- Closes the lower ends of a row of 23 woven tubes packed with lead dioxide, and is the foot that the plate stands on.
- Datum: the tubes' lower ends at z = 0, middle of the row at y = 0.
- Tubes: 8.2 mm bore, 9 mm outside, 9.3 mm pitch. The weave can stretch by about 5%.
- A metal spine hangs in the middle of each tube, 3.2 mm thick, with a pointed tip that ends at z = 1.5.
- Support: two ribs 3 mm wide that cross the row at y = ±65.1, with their tops at z = -6.
- Separators stand 9 mm apart on either side of the row.
- Load: about 30 N of plate weight. It must stay on by itself while the plate is handled.
- Sulphuric acid, up to 50 °C, for 15 years.
- 120,000 a year.

Twenty-three tubes have to be shut in one push, so the bar carries 23 plugs at the tubes' pitch. Polyethylene stands the acid and is cheap to injection mould at 120,000 a year.

Each plug is 6 mm high and 8.2 mm across at its root, with a chamfered end to find the tube. A round bead halfway up measures 8.6 mm, which stretches the weave by 5% and grips it without glue. The beads are undercuts, so two slides form them. A tapered bore, 3.5 mm across below a mouth chamfered to 4.5 mm, takes the spine's tip and centres it.

The bar below is 9 mm wide, so it fits between the separators, and 6 mm high to reach the ribs. It is hollowed from underneath to leave walls and roof of about 2.5 mm, which cool evenly.

CAD program (build123d, mm):

```python
"""Bottom bar. Its underside is at z = 0, so the tubes' lower ends are at z = 6."""

from math import radians, tan
from build123d import *

CASE_DRAFT = 0.5  # taper of the plugs and their bores
DRAFT = 1
TUBES = 23
TUBE_PITCH = 9.3
TUBE_D = 9
TUBE_BORE = 8.2
SPINE_D = 3.2
BAR_H, BAR_WALL, BAR_PLUG_H = 6, 2.5, 6
BARB, BARB_R, TIP_PLAY = 0.2, 0.8, 0.3  # beads on the plugs stretch the tubes by 5%
PLATE_W = TUBES * TUBE_PITCH


def row(count, pitch):
    return [(i - (count - 1) / 2) * pitch for i in range(count)]


TUBE_YS = row(TUBES, TUBE_PITCH)


def lean(height, angle=DRAFT):
    return height * tan(radians(angle))


def section(*points):
    """Half section of a round feature, from (radius, height) corners."""
    with BuildSketch(Plane.XZ) as half:
        Polygon(*points, align=None)
    return half.sketch


def cone(d, z0, z1, angle=DRAFT):
    """Half section of a boss or bore that is d across at z0 and narrows toward z1."""
    return section((0, z0), (d / 2, z0), (d / 2 - lean(abs(z1 - z0), angle), z1), (0, z1))


with BuildPart() as plug:
    revolve(cone(TUBE_BORE, 0, BAR_PLUG_H, CASE_DRAFT), Axis.Z)
    revolve(cone(SPINE_D + TIP_PLAY, BAR_PLUG_H, 0, CASE_DRAFT), Axis.Z, mode=Mode.SUBTRACT)
    chamfer(plug.edges().group_by(Axis.Z)[-1], 0.5)
    with Locations((0, 0, BAR_PLUG_H / 2)):
        Torus(TUBE_BORE / 2 + BARB - BARB_R, BARB_R)
with BuildPart() as bar:
    with BuildSketch(Plane((0, 0, BAR_H), (1, 0, 0), (0, 0, -1))):
        RectangleRounded(TUBE_D, PLATE_W, 2)
    extrude(amount=BAR_H, taper=DRAFT)
    with BuildSketch():
        SlotOverall(PLATE_W - 2 * BAR_WALL, TUBE_D - 2 * BAR_WALL, rotation=90)
    extrude(amount=BAR_H - BAR_WALL, taper=DRAFT, mode=Mode.SUBTRACT)
    with Locations(*[(0, y, BAR_H) for y in TUBE_YS]):
        add(plug.part)

result = bar.part
```
